- Clamps three switch poles and a drive case side by side into one block. Each of the four plastic modules is 36 mm wide.
- Two are used per switch, 74 mm apart, one above and one below the cross shaft: 40,000 a year.
- Datum: the block's flat left face. A plain hole, 5.1 mm wide at its narrowest, runs from there through all 144 mm, sleeved in plastic against live copper.
- On the right face sit a 1 mm washer and a self-locking M5 nut, 6.2 mm high.
- Fitters push the part in from the left and tighten the nut by hand tool. The part must not turn with the nut.
- Up to 26 mm is free on the left.
- Load on one part: 10 N m on the handle, 10 / 0.074 = 135 N. A 14 kA fault drives neighbouring poles apart with 2×10⁻⁷ × 14,000² × 0.141 / 0.036 = 154 N, half of it on each part. Together 212 N.

This is in effect a very long screw. Cold heading suits it: the head takes only about 13 mm of extra 5 mm wire, while turning would cut an 8.5 mm bar down to 5 along its whole length. C10C is soft enough to head, and zinc plating keeps rust off.

The shank is 5 mm, which passes the narrowest places of the hole with 0.1 mm to spare. It measures 153.5 mm under the head: 144 of modules, 1 of washer, 6.2 of nut, and 2.3 to spare so that the nut's locking ring is fully engaged.

The M5 thread is rolled on the last 16 mm only. It starts 6.5 mm inside the block, so the nut can't run out of thread before it clamps.

The head is 8.5 mm across and 5 high and bears directly on the plastic. A 4 mm hexagon socket, 2.5 deep, lets a key hold the rod against the drag of the locking nut.

The load is light: 212 N on the thread's 14.2 mm² is 15 MPa, before tightening.

The part in build123d (millimetres):

```python
"""Tie rod."""

from math import cos, pi, radians, sin
from build123d import *

DRAFT = 0.5
PLAY = 0.2
TIE_D = 5
TIE_LENGTH = 153.5
TIE_HEAD_D = 8.5
TIE_HEAD = 5
TIE_KEY = 4
TIE_SOCKET = 2.5


def polar(radius, angle):
    return radius * cos(radians(angle)), radius * sin(radians(angle))


def outline(points, radius=0):
    with BuildSketch() as sketch:
        Polygon(*points, align=None)
        if radius:
            fillet(sketch.vertices(), radius)
    return sketch.sketch


def disc(diameter, *centres):
    with BuildSketch() as sketch:
        with Locations(*centres or [(0, 0)]):
            Circle(diameter / 2)
    return sketch.sketch


def prism(sketch, start, end, angle=DRAFT):
    """The sketch extruded along Z from start to end, narrowing by the draft angle."""
    root = Plane((0, 0, start), z_dir=(0, 0, end - start))
    solids = [Solid.extrude(Pos(Z=start) * face, (0, 0, end - start)) for face in sketch.faces()]
    return Part([s.draft(s.faces() - s.faces().filter_by(Plane.XY), root, angle) if angle else s for s in solids])


def pad(sketch, start, end, angle=DRAFT, on=Plane.XY):
    add(on * prism(sketch, start, end, angle))


def pocket(sketch, start, end, angle=DRAFT, on=Plane.XY):
    add(on * prism(sketch, start, end, angle), mode=Mode.SUBTRACT)


def hexagon(flats):
    return outline([polar(flats / 2 / cos(pi / 6), 60 * k) for k in range(6)])


with BuildPart() as rod:
    pad(disc(TIE_HEAD_D), 0, TIE_HEAD, 0)
    chamfer(rod.edges().sort_by(Axis.Z)[-1], 2 * PLAY)
    pad(disc(TIE_D), 0, -TIE_LENGTH, 0)
    pocket(hexagon(TIE_KEY), TIE_HEAD, TIE_HEAD - TIE_SOCKET, 0)

result = rod.part
```
